The lower rear plate of a spraying drone's frame carries two arm stubs, two legs and a circuit board, and keeps spilt chemicals from the tank ahead out of the board's bay. In mm from the craft's centre (x right, y forward, z up from the plate's underside) it meets stubs ending at (±193,−333), aimed 34° back from sideways, with M4 pairs 26 apart, 60 and 80 inboard; legs, M4 on 26×38 at (±142,−223); the board, M3 on 86×70 at (0,−303); M4 for a catch (0,−247) and hose clip (55,−284); a 25 grommet (80,−328); beams' inner faces x±122; a battery wall y−232, flaring to −237 at z40; the deck's edge y−251, z42; and a cover, inside y−369 (leaning 2° inward) and x±164, with M4 at x±51, z25 and y−261, z18, and a lamp at x0, z22. Each arm brings 87 N m, shared with the deck; 400 a year.

The deck lies 42 mm above, so 87 N m becomes a pull of 2.1 kN per arm in this plate. I use 2 mm 5052-H32 sheet, laser-cut, bent and anodised, which needs no press tool. Four M4 bolts per stub bear on it with 2,100 / (4 × 4 × 2) = 66 MPa.

Against spills the front edge turns up into a bulkhead 243 mm wide, which just fits between the beams. It leans back 22°, because an upright one would hit the flared battery wall, and its top meets the deck's edge, where sealant closes the seam. The 0.5 mm left at each beam would still let a spill seep through, so the bead must also run down both sides to the plate. Beside it, two wings run forward to y −198 to reach the legs' front screws.

At the tail a 130 mm lip, bent to 92°, follows the cover's lean and holds two clinch nuts and the lamp's 8 mm hole. A 16 mm tab on each side holds one more nut. Two 5 mm holes by each stub's inner end take a cable tie.

The part in build123d (millimetres):

```python
"""Rear floor."""

import math
from build123d import *

CLEAR = {3: 3.4, 4: 4.5, 5: 5.5}
CLINCH_HOLE = 5.4
RIVNUT_HOLE = 6
AXIS_Z = 470
BOX = 40
SHEET, BEND_R = 2, 2
FLOOR_Z = AXIS_Z - BOX / 2 - SHEET
BEAM_X = 142
BEAM_IN, BEAM_OUT = BEAM_X - BOX / 2, BEAM_X + BOX / 2
BOLT_OFFSET, BEAM_BOLT_Y = 13, 164
STUB_END = {"front": (280, 355), "rear": (193, -333)}
STUB_ANGLE = {"front": 36, "rear": -34}
STUB_LENGTH = {"front": 215, "rear": 88}
STUB_BOLTS = {"front": (-205, -140), "rear": (-80, -60)}
BULKHEAD_HALF, RELIEF = BEAM_IN - 0.5, 2
BULKHEADS = {"front": (139, 37.5, 90), "rear": (-237, 39.5, 112)}  # y, height, angle
WING_X = BULKHEAD_HALF + RELIEF
FRONT_PLAN = [(WING_X, BULKHEADS["front"][0], 0), (WING_X, 104, 3), (BEAM_OUT, 104, 3), (BEAM_OUT, 170, 30), (213, 249, 10), (102, 373.7, 16)]
REAR_PLAN = [(WING_X, BULKHEADS["rear"][0], 0), (WING_X, -198, 3), (160, -198, 3), (160, -296, 40), (123, -364.7, 6)]
LIP_WIDTH, LIP_HEIGHT = 130, 32
TAB_Y, TAB_WIDTH, TAB_HEIGHT = -261, 16, 22
ARM_TIE = 12
TIE_HOLE = 5
TIE_PITCH = 12
GROMMETS = {"front": [(58, 258), (18, 264)], "rear": [(80, -328)]}
COVER_DRAFT = 2
COVER_SCREW_X = 51
COVER_SCREW_Z = 473
SIDE_SCREW_Z = 466
LAMP_HOLE = 8
SKID_Y = -47
LEG_SPAN = 176
SPIGOT_PITCH = 38
BATTERY_LATCH_Y = -247
ARM_HOSE = 8
PORT = 24
PORT_DEPTH = 12
PIPE_LENGTH = 44
PUMP_X = -4
LINE_Y = 226
PUMP_PORT = 46
PUMP_BACK = 30
PUMP_PLATE_BOLTS = (-68, 68)
PUMP_PLATE_EAR = 20
FEED_TEE_X = PUMP_X - PUMP_PORT + 2 * PORT_DEPTH - PIPE_LENGTH - PORT
FRONT_TEE, TEE_EYE = (FEED_TEE_X, 286, FLOOR_Z - 7), 13
CLIP_REACH = 8
FLOOR_CLIPS = {"front": (105, 286), "rear": (55, -296)}
CAMERA_Y = 345
CAMERA_SCREWS = 56
CAMERA_PORT = 10
BOARD_HOLES = (86, 70)
BOARD_Y = {"front": 188, "rear": -303}
GROMMET = {"front": (20, 15, 25), "rear": (25, 19, 30), "lead": (20, 15, 25), "phase": (18, 12, 22)}  # hole in the panel, bore, flange diameter
SIDES = (1, -1)
AHEAD = {"front": 1, "rear": -1}
RIGHT = (1, 0, 0)
LEFT = (-1, 0, 0)


def sin(angle):
    return math.sin(math.radians(angle))


def cos(angle):
    return math.cos(math.radians(angle))


def spot(place, x, y, z):
    """Where a point of a placed piece lies."""
    return tuple(round(v, 4) for v in (place * Pos(x, y, z)).position)


def way(place, x, y, z):
    """Where a direction of a placed piece points."""
    return tuple(round(v, 9) for v in (place * Pos(x, y, z)).position - place.position)


def grid(width, length):
    return [(width / 2, length / 2), (-width / 2, length / 2), (-width / 2, -length / 2), (width / 2, -length / 2)]


def both_sides(half):
    """A right half outline and its mirror image."""
    return [*half, *((-p[0], *p[1:]) for p in reversed(half) if p[0])]


def outline(corners, inset=0.0, radius=0.0):
    """A face through corners (x, y) or (x, y, radius), drawn in by inset."""
    points = [p[:2] for p in corners]
    if sum(a[0] * b[1] - a[1] * b[0] for a, b in zip(points, points[1:] + points[:1])) < 0:
        points.reverse()
    with BuildSketch(mode=Mode.PRIVATE) as sketch:
        Polygon(*points, align=None)
        for x, y, *own in corners:
            if r := own[0] if own else radius:
                fillet(sketch.vertices().sort_by_distance((x, y, 0))[0], r)
        if inset:
            offset(amount=-inset, kind=Kind.INTERSECTION)
    return sketch.sketch.face()


def stub_place(end, side):
    """The frame of an arm, at the outer end of its stub."""
    x, y = STUB_END[end]
    return Location((side * x, y, AXIS_Z), (0, 0, STUB_ANGLE[end] if side > 0 else 180 - STUB_ANGLE[end]))


FLANGE_Z = FLOOR_Z + SHEET + BEND_R


def pierced(face, holes=(), windows=()):
    """A face less round holes (x, y, d) and windows (x, y, width, length, radius)."""
    with BuildSketch(mode=Mode.PRIVATE) as sketch:
        add(face)
        for x, y, d in holes:
            with Locations((x, y)):
                Circle(d / 2, mode=Mode.SUBTRACT)
        for x, y, width, length, radius in windows:
            with Locations((x, y)):
                RectangleRounded(width, length, radius, mode=Mode.SUBTRACT)
    return sketch.sketch.face()


def flange(x, y, heading, width, height, holes=(), angle=90):
    face = pierced(outline(both_sides([(width / 2, 0, 0), (width / 2, height, 3)])), holes)
    return Location((x, y, 0), (0, 0, heading - 90)), width, angle, face


def folded(face, flanges, thickness):
    with BuildPart() as part:
        extrude(face, thickness, dir=(0, 0, 1))
        for place, width, angle, leaf in flanges:
            axis = Axis((0, 0, thickness + BEND_R), RIGHT) if angle > 0 else Axis((0, 0, -BEND_R), LEFT)
            revolve(place * (Plane.XZ * outline(both_sides([(width / 2, 0), (width / 2, thickness)]))), axis.located(place), abs(angle))
            extrude(place * leaf.rotate(axis, abs(angle)), thickness, dir=way(place, 0, -sin(angle), cos(angle)))
    return part.part


LEGS = {end: [(s * BEAM_X, SKID_Y + ahead * LEG_SPAN) for s in SIDES] for end, ahead in AHEAD.items()}


def leg_screws(end, outer):
    """The pair of screws in each leg spigot toward the frame's end (outer = 1) or its middle."""
    return [(x + s * BOLT_OFFSET, y + outer * AHEAD[end] * SPIGOT_PITCH / 2) for x, y in LEGS[end] for s in SIDES]


def frame_bolts(end):
    stubs = [spot(stub_place(end, side), x, s * BOLT_OFFSET, 0)[:2] for side in SIDES for x in STUB_BOLTS[end] for s in SIDES]
    return stubs + [(side * BEAM_X + s * BOLT_OFFSET, BEAM_BOLT_Y) for side in SIDES for s in SIDES if end == "front"]


def board_posts(end):
    return [(x, y + BOARD_Y[end]) for x, y in grid(*BOARD_HOLES)]


def clip_screw(end):
    x, y = FLOOR_CLIPS[end]
    return x, y + ARM_HOSE / 2 + CLIP_REACH


PUMP_PLATE_Y = LINE_Y - PUMP_BACK
PUMP_BOLTS = [(x, PUMP_PLATE_Y - SHEET - BEND_R - PUMP_PLATE_EAR / 2) for x in PUMP_PLATE_BOLTS]
TEE_SCREW = (FRONT_TEE[0], FRONT_TEE[1] + TEE_EYE)


def floor_blank(end):
    holes = [(*p, CLEAR[4]) for p in (*frame_bolts(end), *leg_screws(end, 1), *leg_screws(end, -1), clip_screw(end))]
    holes += [(*p, CLEAR[3]) for p in board_posts(end)] + [(*p, GROMMET[end][0]) for p in GROMMETS[end]]
    holes += [(*spot(stub_place(end, side), -STUB_LENGTH[end] - ARM_TIE, s * TIE_PITCH / 2, 0)[:2], TIE_HOLE) for side in SIDES for s in SIDES]
    plan = FRONT_PLAN if end == "front" else REAR_PLAN
    flanges = [flange(0, plan[-1][1], 90 * AHEAD[end], LIP_WIDTH, LIP_HEIGHT,
                      [(s * COVER_SCREW_X, COVER_SCREW_Z - FLANGE_Z, CLINCH_HOLE) for s in SIDES] + [(0, AXIS_Z - FLANGE_Z, LAMP_HOLE)] * (end == "rear"), 90 + COVER_DRAFT)]
    if end == "front":
        holes += [(*p, CLEAR[4]) for p in (*PUMP_BOLTS, TEE_SCREW)]
        holes += [(s * CAMERA_SCREWS / 2, CAMERA_Y, CLEAR[3]) for s in SIDES] + [(0, CAMERA_Y, CAMERA_PORT)]
    else:
        holes.append((0, BATTERY_LATCH_Y, RIVNUT_HOLE + 0.1))
        flanges += [flange(s * plan[2][0], TAB_Y, 90 - 90 * s, TAB_WIDTH, TAB_HEIGHT, [(0, SIDE_SCREW_Z - FLANGE_Z, CLINCH_HOLE)]) for s in SIDES]
    y, height, angle = BULKHEADS[end]
    return pierced(outline(both_sides(plan)), holes), [*flanges, flange(0, y, -90 * AHEAD[end], 2 * BULKHEAD_HALF, height, angle=angle)], SHEET


result = folded(*floor_blank('rear'))
```
